A 4.6 kg humanoid robot stands on two feet and moves its body over them without stepping. Design the part that meets the floor. Origin: under the ankle, x outward, y to the rear.

- The ankle fork has a flat base, 22 x 43 mm and 4 mm thick, with clearance holes for M2 x 6 screws at (±6.5, ±15). Screws can only be put in from above.
- Nothing may stand out underneath, as stages have polished floors.
- The weight can move 50 mm forward or back of the ankles, and for a moment may rest on one foot's edge.
- The other ankle is 63 mm away, and its foot needs the same room. Nothing limits the outer side.
- Two a year, one for each side.

A flat plate is enough, and if its threads go right through it can be turned over to make the other foot. So both soles are one laser-cut piece of 2 mm 5052-H32 aluminium, drilled and tapped M2 for the fork.

The screws fit the thickness: an M2 x 6 through the fork's 4 mm base has 2 mm left and nominally ends flush underneath. That leaves nothing to spare: the screw alone may be 0.24 mm too long, and its tip would then scratch the stage. So once the fork is screwed on, any tip that stands out is filed flush with the sole before the robot stands on it.

The sole is 178 mm long, 82 in front of the ankle and 96 behind, so at least 32 mm remain beyond the weight's 50 mm travel. It is 100 mm wide but reaches only 27 mm inward, which leaves 9 mm between the feet; the other 73 mm go outward.

With the whole 45 N on the heel's edge, 74 mm behind the fork, the plate sees 45 x 74 / (100 x 2² / 6) = 50 MPa over its full width. If only half the width works behind the 22 mm fork it is 100, still about half of yield. Corners have an 8 mm radius. There are four further holes, two of 11 mm and two of 4 mm.

The model, in build123d:

```python
"""Sole. The left sole, ankle at the origin; turned over, it is the right one."""

from build123d import *

SHEET = 2
FLAT_FORK_HOLES = [(x, y) for x in (-6.5, 6.5) for y in (-15, 15)]
SOLE_W, SOLE_TOE, SOLE_HEEL, SOLE_INNER, SOLE_CORNER = 100, 82, 96, 27, 8
SOLE_HOLES = [(23, -48, 11), (23, 54, 11), (64, -73, 4), (64, 87, 4)]
CUT = Mode.SUBTRACT


def holes(points, d):
    with Locations(*points):
        Circle(d / 2, mode=CUT)


with BuildPart() as sole:
    with BuildSketch():
        with Locations((SOLE_W / 2 - SOLE_INNER, (SOLE_HEEL - SOLE_TOE) / 2)):
            RectangleRounded(SOLE_W, SOLE_TOE + SOLE_HEEL, SOLE_CORNER)
        for x, y, d in SOLE_HOLES:
            holes([(x, y)], d)
        holes(FLAT_FORK_HOLES, 2)  # tapped M2
    extrude(amount=SHEET)

result = sole.part
```
